A recoil spring on a track tensioner must be kept at a set length and stopped after a set travel. This part does both. Put the datum at the yoke plate's face on the spring's side.

The spring is 75 inside and lies between that face and a seat plate; it must be 325 long at rest. An M24 threaded rod runs through the middle, and nuts at both ends clamp seat, guide and a 44 mm washer together. The washer lies on the far side of the yoke, which is 20 thick with a hole of 35. When a stone passes, the yoke moves 20 along the guide and must then meet a solid stop, at 27 kN.

It works outdoors in mud and must not seize. 600 a year.

The lengths follow from the job. The body ends at 325, where the seat stands on it, so the fitter simply tightens the nut until it stops and the spring's length is right. The neck runs from -20 to 20: through the yoke, and on by the recoil travel to the shoulder.

I make the neck 34, half a millimetre clear in the yoke's hole all round. The body is 65, which leaves 5 inside the coils and keeps them from bowing. The shoulder that the yoke meets has about 2,150 mm², so 27 kN presses it with 13 MPa.

Thick-walled S355 tube with a 25 bore slips over the rod and needs no deep drilling. It is faced to length and its neck is turned. Zinc plating keeps the neck from rusting to the yoke, where paint would soon rub off.

CAD program (CadQuery, mm):

```python
"""Spring guide. Is clamped on the screw and sets the spring's length. The yoke slides on its neck, up to the shoulder."""

import cadquery as cq

LEAD_IN = 1
RECOIL = 20
YOKE_T = 20
SPRING_L = 325
SPRING_GUIDE_D = 65
SPRING_NECK_D = 34
SPRING_BORE = 25


def stepped(d, z, way=1):
    """The chamfered end of a seat."""
    return [(d / 2, z - way * LEAD_IN), (d / 2 - LEAD_IN, z)]


SPRING_NECK = [*stepped(SPRING_NECK_D, -YOKE_T, -1)[::-1], (SPRING_NECK_D / 2, RECOIL), *stepped(SPRING_GUIDE_D, RECOIL, -1)[::-1]]

guide = (
    cq.Workplane("XZ")
    .polyline([(SPRING_BORE / 2, -YOKE_T), *SPRING_NECK, *stepped(SPRING_GUIDE_D, SPRING_L), (SPRING_BORE / 2, SPRING_L)])
    .close()
    .revolve(360, (0, 0, 0), (0, 1, 0))
)

result = guide
```
